- Job: pass a reach reducer's torque to a spring-disc coupling, and carry the axis's stop dog and sensor flag.
- Heights are from the reducer's output face.
- Reducer: eight M4 threads on 46 mm, 6 mm deep, and a centring recess 31 mm across and 1 mm deep. Its 26 mm input shaft spins in the middle and stands 1 mm proud.
- Coupling: its lower disc is carried at 24 mm, by M5 screws on a 68 mm circle at 90°, 210° and 330°. At 30°, 150° and 270° other screws' heads, 8.5 mm wide, hang 5 mm below that height.
- Dog: a 10 mm hardened pin, radial at 180°, 12 mm up, with its tip at radius 72 mm. It meets rubber buffers at radius 66 mm.
- Flag: lies at 24 mm, on two M3 on a 90 mm circle, 55° either side of the dog.
- The motor and stops leave a radius of 50 mm.
- Peak torque 50 N m; 2.1 kN on the dog at a stop (estimated). Room air.
- 150 are needed a year.

Reducer, coupling, dog and flag all meet here, and their angles must stay fixed to each other. One turned piece does that without extra joints.

- **Cup shape, 96 mm across with a 54 mm bore.** Eight M4 screws go down inside onto a 7 mm floor. They carry 50/0.023 = 2.2 kN by friction, or 272 N each. The outside clears the motor by nearly 3 mm.
- **Pilot, 30.97 mm across and 0.8 mm high.** It centres the hub without touching the recess's floor. A 27.5 mm hole clears the spinning shaft.
- **Thick wall.** The dog is pressed 16 mm deep. A 2.1 kN hit, 18 mm outside the hub, presses the hole with 2,100/(10 × 16) + 6 × 2,100 × 26/(10 × 16²) = 141 MPa. 6061 yields at about 275.
- **Three pockets, 11 mm wide and 6 mm deep.** The coupling's hanging screw heads sit in them, so its disc can lie close to the hub.

Turned from bar, then drilled and tapped from above. The dog's hole is reamed, and the hub anodised.

The part in CadQuery (millimetres):

```python
"""Drive hub. Stands on the reach reducer's output, and carries the outer shaft's coupling."""

import math
import cadquery as cq

PITCH = {2.5: 0.45, 3: 0.5, 4: 0.7, 5: 0.8, 6: 1, 8: 1.25, 10: 1.5}
CLEAR = {2.5: 2.9, 3: 3.4, 4: 4.5, 5: 5.5, 6: 6.6, 8: 9}
FIT = 0.03
EDGE = 0.4
NIP = 0.3  # lead-in chamfer on the pilot
PRESS = 0.02  # off a reamed hole that grips a dowel
REACH_REDUCER = dict(out=19, shaft=26, out_pcd=46, out_n=8)  # hollow strain wave unit, size 20
OUTPUT_RECESS = 5
OUTPUT_PILOT = 0.8
TURRET_Z = 326
HUB_Z = TURRET_Z + REACH_REDUCER["out"]
HUB_D, HUB_H, HUB_BORE, HUB_FLOOR = 96, 24, 54, 7
OUTER_COUPLING_PCD = 68
HEAD_ROOM = 11
HEAD_POCKET = 6
COUPLING_THREAD_L = 9
TO_DRIVE = 90
TO_RING_BELOW = 30
DOG_D = 10
DOG_HOLE = 41
DOG_REACH = 72
DOG_RISE = 31
REACH_FLAG_PCD = 90
FLAG_SCREW_STEP = 55
FLAG_THREAD_L = 8
REACH_DOG_ANGLE = 180


def polar(r, angle):
    return r * math.cos(math.radians(angle)), r * math.sin(math.radians(angle))


def circle_of(pcd, count, start=0):
    return [polar(pcd / 2, start + 360 * k / count) for k in range(count)]


def trio(pcd, start):
    return circle_of(pcd, 3, start)


def flag_holes(pcd, angle=0):
    return [polar(pcd / 2, angle + k * FLAG_SCREW_STEP) for k in (-1, 0, 1)]


def drill(points, z, d, depth):
    return cq.Workplane("XY", origin=(0, 0, z)).pushPoints(points).circle(d / 2).extrude(-depth)


def tap(points, z, m, depth):
    """A blind thread, and its core hole two pitches deeper."""
    return drill(points, z, m, depth).union(drill(points, z, m - PITCH[m], depth + 2 * PITCH[m]))


def coupling_seat(pcd, z):
    """On the face that drives a coupling: the threads for its lower disc, and room for the heads of that disc's other screws."""
    threads = tap(trio(pcd, TO_DRIVE), z, 5, COUPLING_THREAD_L)
    return threads.union(drill(trio(pcd, TO_RING_BELOW), z, HEAD_ROOM, HEAD_POCKET))


pilot, relief = REACH_REDUCER["shaft"] + OUTPUT_RECESS - FIT, REACH_REDUCER["shaft"] + 1.5
hub = (
    cq.Workplane("XY")
    .circle(HUB_D / 2)
    .extrude(HUB_H)
    .faces(">Z")
    .workplane()
    .hole(HUB_BORE, HUB_H - HUB_FLOOR)
    .faces("<Z or >Z")
    .edges()
    .chamfer(EDGE)
    .faces("<Z")
    .workplane()
    .circle(pilot / 2)
    .extrude(OUTPUT_PILOT)
    .faces("<Z")
    .edges()
    .chamfer(NIP)
    .faces("<Z")
    .workplane()
    .hole(relief)
)
hub = hub.cut(coupling_seat(OUTER_COUPLING_PCD, HUB_H))
hub = hub.cut(drill(circle_of(REACH_REDUCER["out_pcd"], REACH_REDUCER["out_n"]), HUB_FLOOR, CLEAR[4], HUB_FLOOR))
hub = hub.cut(tap(flag_holes(REACH_FLAG_PCD, REACH_DOG_ANGLE)[::2], HUB_H, 3, FLAG_THREAD_L))

dog_plane = cq.Plane(
    origin=(*polar(DOG_REACH, REACH_DOG_ANGLE), TURRET_Z + DOG_RISE - HUB_Z),
    xDir=(0, 0, 1),
    normal=(*polar(-1, REACH_DOG_ANGLE), 0),
)
hub = hub.cut(cq.Workplane(dog_plane).circle((DOG_D - PRESS) / 2).extrude(DOG_HOLE))

result = hub
```
